Pressure hull round the sonar electronics of a 1000 m underwater vehicle; ten a year. It bears 100 bar of sea outside, 125 in test.

Stations run from the aft end, angles from the top toward starboard. Length 560 mm, outside 200.

- Each end takes a stiffening ring, 37 mm deep, 184.9 across. Its O-rings, 22 and 30 in, need a 185 H8 bore. Its first 16.5 mm is 186.8 across.
- Eight countersunk M4 screws per end, 13 in, at 30, 60, 120, 150 degrees and mirrored.
- Two 4 mm ring pins: station 3 at 90 degrees, reaching radius 99.5; station 557 at 0, reaching 95.5.
- M12 x 1 fittings, sealing at radius 99.2, heads 23: at 180 degrees, stations 103, 165, 455 and 271 (head 34); at ±111, stations 232 and 474.
- Sealed plain 12 mm stems: station 353, ±111.
- A 183 mm rack slides through.

The ports decide the material. With an 8 mm wall the mean hoop stress at test is 12.5 x 100 / 8 = 156 MPa, and a hole raises it about 2.5 times, to 390. The flat under each fitting leaves 7.2 mm of wall, which makes it 434, and with the bending there the port's edge bears about 475. Ordinary 6061 yields at 276, so I take 7075-T6 at 500, which leaves only 5% at test. Honed tube with a 184 mm bore can be bought, so the piece is sawn to length, its ends are bored to 185 mm for 38 mm, and the rest is drilled in a jig.

The first 17 mm of each end opens to 187 mm, so the O-rings pass the screw holes untouched; a 30 degree lead-in then squeezes them. The aft pin gets an open notch 4.2 mm wide. The forward pin gets a blind one, 6 mm deep, that leaves 2.4 mm of skin over it.

Each fitting has a flat milled at radius 99.2, 24 mm across, or 35 under the large head, because an O-ring can't seal on a curved wall. The two plain holes are reamed, since the stems seal in them.

The model, in FreeCAD:

```python
"""Sonar tube."""

import math
import FreeCAD as App
import Part
from FreeCAD import Vector

HULL_R = 100
HULL_WALL = 8
HULL_BORE_R = HULL_R - HULL_WALL
BATTERY_SEAM, NOSE_SEAM = 1335, 1895
EDGE = 0.4  # broken edges and small lead-ins
JOINT_R = 92.5  # 185 H8 sealing bore
JOINT_DEPTH = 38
LEAD_IN = 1  # at 30 degrees, for the O-rings
LEAD_IN_LENGTH = LEAD_IN / math.tan(math.radians(30))
MOUTH_R, MOUTH_DEPTH = JOINT_R + LEAD_IN, 17  # wider, so that the O-rings pass the screw holes untouched
JOINT_SCREW_OFFSET = 13
JOINT_SCREW_ANGLES = (30, 60, 120, 150, 210, 240, 300, 330)
JOINT_SCREW_SINK = 0.6
INDEX_OFFSET = 3
INDEX_FOOT_R = 87.5
INDEX_NOTCH = 4.2
KEY_PIN, KEY_NOTCH_DEPTH = 8, 6  # on top of each ring's aft half, under the skin
PORT_D = 12
PORT_SEAT_D = 24
PORT_STEM = 7.2
PORT_R = HULL_BORE_R + PORT_STEM
ARRAY_X, ARRAY_ANGLES = 1688, (111, -111)
ARRAY_SCREW = 121
ARRAY_STEM_D = 12
KEEL_X = 1606
PROBE_X = 1438
KEEL_STUDS = (1500, 1790)
MAGNET_D = 34
SINK = 2.24  # ISO 10642 head, in thread diameters


def radial(x, angle, r):
    """A place on the hull whose z points outward and whose x points forward."""
    turn = App.Placement(Vector(x, 0, 0), App.Rotation(Vector(1, 0, 0), angle))
    return turn * App.Placement(Vector(0, 0, r), App.Rotation())


def port_seat(station, angle):
    """A port's seat, seen from a tube whose origin is at the battery seam."""
    return radial(station - BATTERY_SEAM, angle, PORT_R)


def joint_screws(x):
    return [radial(x, angle, HULL_R) for angle in JOINT_SCREW_ANGLES]


ARRAY_STUDS = [port_seat(ARRAY_X + end * ARRAY_SCREW, angle) for angle in ARRAY_ANGLES for end in (-1, 1)]
SONAR_SEATS = [port_seat(KEEL_X, 180), port_seat(PROBE_X, 180), *ARRAY_STUDS, *[port_seat(x, 180) for x in KEEL_STUDS]]
ARRAY_SEATS = [port_seat(ARRAY_X, angle) for angle in ARRAY_ANGLES]
SONAR_FACES = [(SONAR_SEATS[0], MAGNET_D + 1), *[(seat, PORT_SEAT_D) for seat in SONAR_SEATS[1:] + ARRAY_SEATS]]


def drill(places, d, depth, sink=0):
    """Tools for drilled and countersunk holes."""
    r = d / 2
    if sink:
        points = [(EDGE, 0), (EDGE, sink / 2 + EDGE), (r - sink / 2, r)]
    else:
        points = [(EDGE, 0), (EDGE, r)]
    points += [(-depth, r), (-depth - 0.6 * r, 0)]
    outline = [Vector(radius, 0, height) for height, radius in points]
    section = Part.Face(Part.makePolygon(outline + outline[:1]))
    tool = section.revolve(Vector(0, 0, 0), Vector(0, 0, 1), 360)
    return [tool.transformed(place.toMatrix()) for place in places]


def joint_mouth(seam, inward):
    """A module's end, from the floor of the sealing bore round to the outside."""
    return [(seam + inward * JOINT_DEPTH, JOINT_R), (seam + inward * (MOUTH_DEPTH + LEAD_IN_LENGTH), JOINT_R), (seam + inward * MOUTH_DEPTH, MOUTH_R),
            (seam + inward * EDGE, MOUTH_R), (seam, MOUTH_R + EDGE), (seam, HULL_R - EDGE), (seam + inward * EDGE, HULL_R)]


def round_notch(start, end, side, depth):
    """A notch along start-end with a round end; side is the unit vector across it."""
    half = side * (INDEX_NOTCH / 2)
    tip = end + (end - start).normalize() * (INDEX_NOTCH / 2)
    sides = Part.makePolygon([end - half, start - half, start + half, end + half])
    arc = Part.Arc(end + half, tip, end - half).toShape()
    return Part.Face(Part.Wire(sides.Edges + [arc])).extrude(depth)


length = NOSE_SEAM - BATTERY_SEAM

points = [(JOINT_DEPTH, HULL_BORE_R), *joint_mouth(0, 1), *joint_mouth(length, -1)[::-1], (length - JOINT_DEPTH, HULL_BORE_R)]
outline = [Vector(x, r, 0) for x, r in points]
tube = Part.Face(Part.makePolygon(outline + outline[:1])).revolve(Vector(0, 0, 0), Vector(1, 0, 0), 360)

index_notch = round_notch(Vector(-INDEX_OFFSET, -HULL_R - 1, 0), Vector(INDEX_OFFSET, -HULL_R - 1, 0),
                          Vector(0, 0, 1), Vector(0, HULL_WALL + 2, 0))
key_notch = round_notch(Vector(length, 0, HULL_BORE_R), Vector(length, 0, INDEX_FOOT_R + KEY_PIN),
                        Vector(0, 1, 0), Vector(-KEY_NOTCH_DEPTH, 0, 0))
tube = tube.cut(index_notch).cut(key_notch)

for seat, d in SONAR_FACES:
    tube = tube.cut(Part.makeCylinder(d / 2, 40).transformed(seat.toMatrix()))

holes = drill(joint_screws(JOINT_SCREW_OFFSET) + joint_screws(length - JOINT_SCREW_OFFSET),
              4.5, HULL_WALL + 1, 4 * SINK + 2 * JOINT_SCREW_SINK)
holes += drill(SONAR_SEATS, PORT_D, 12)
holes += drill(ARRAY_SEATS, ARRAY_STEM_D, 10, ARRAY_STEM_D + 1)
for hole in holes:
    tube = tube.cut(hole)

result = tube.removeSplitter()
Part.show(result)
```
